- Turns air pressure into the lift of one valve stem. Two per valve, 800 a year.
- Datum: the top of the rubber bumper that ends the downward stroke. The bumper is 28 mm outside and 12 mm inside.
- Cylinder: 41.3 mm honed bore. A gland closes it 71 mm above the datum. Stroke 53 mm.
- Stem: 15.95 mm, its end tapered to 14.5 mm. At the bottom of the stroke this end is 10.5 mm above the datum. The end has an axial M6 thread, and a 7.5 x 1.5 mm O-ring seals the joint.
- To be carried: an O-ring of 2.62 mm cord and a PTFE guide band 4 mm wide, 41.22 mm outside.
- Air 4.5 to 6 bar on either side. At 9 bar proof: 1,340 mm² × 0.9 MPa = 1,206 N.
- 50 °C, greased, 750,000 cycles.

Aluminium must not slide on the cylinder wall, so the piston is 41 mm and only its guide band and seal touch the 41.3 mm bore. It is turned from 6061-T6.

The height is 16 mm. With 53 mm of stroke in 71 mm of space, that leaves 2 mm above the piston, so it does not strike the gland.

The stem's end sits in a 15.98 mm pilot, 5.5 mm deep, which centres the piston. Lifting force passes straight into the stem's end face, not through the M6 screw that holds the piston. The screw, tightened to about 6 kN, presses on the same face, so at proof the contact there sees up to (6,000 N + 1,206 N) / 77 mm² = 94 MPa. 6061-T6 yields at about 240 MPa, so it holds. A recess in the pilot's floor holds the small O-ring, which stops air leaking past the screw.

The screw head is sunk 5 mm. It stands 1 mm proud, inside the bumper's hole. The seal groove, 36.8 mm at the root, squeezes its cord by 14%. The band has its own groove below, 38.2 mm at the root.

CAD program (FreeCAD, mm):

```python
"""Piston."""

import FreeCAD as App
import Part
from FreeCAD import Vector

STEM_D = 15.95
PISTON_D, PISTON_H, PILOT_D, PILOT_DEPTH = 41, 16, STEM_D + 0.03, 5.5
PISTON_RING_D, PISTON_RING_DEPTH, PISTON_HEAD_D, PISTON_SINK = 10.6, 1.15, 11, 5
PISTON_GROOVE, BAND_GROOVE = (36.8, 10.6, 3.5), (38.2, 4.5, 4.2)
CLEAR = {3: 3.4, 4: 4.5, 5: 5.5, 6: 6.6}


def turned(profile, grooves=()):
    """A round piece from its (diameter, z) corners, less outside grooves (root, start, width)."""
    points = [Vector(d / 2, 0, z) for d, z in profile]
    face = Part.Face(Part.makePolygon(points + points[:1]))
    piece = face.revolve(Vector(0, 0, 0), Vector(0, 0, 1), 360)
    for root, start, width in grooves:
        base = Vector(0, 0, start)
        ring = Part.makeCylinder(root, width, base).cut(Part.makeCylinder(root / 2, width, base))
        piece = piece.cut(ring)
    return piece


PILOT_Z = PISTON_H - PILOT_DEPTH
PILOT = [(PILOT_D + 0.6, PISTON_H), (PILOT_D, PISTON_H - 0.3), (PILOT_D, PILOT_Z), (PISTON_RING_D, PILOT_Z)]
PISTON = [(PISTON_D - 1, PISTON_H), (PISTON_D, PISTON_H - 0.5), (PISTON_D, 0)]

floor = PILOT_Z - PISTON_RING_DEPTH
piston = turned([(CLEAR[6], floor), (PISTON_RING_D, floor), *PILOT[::-1], *PISTON, (CLEAR[6], 0)], [PISTON_GROOVE, BAND_GROOVE])
piston = piston.cut(Part.makeCylinder(PISTON_HEAD_D / 2, PISTON_SINK))

result = piston
Part.show(result)
```
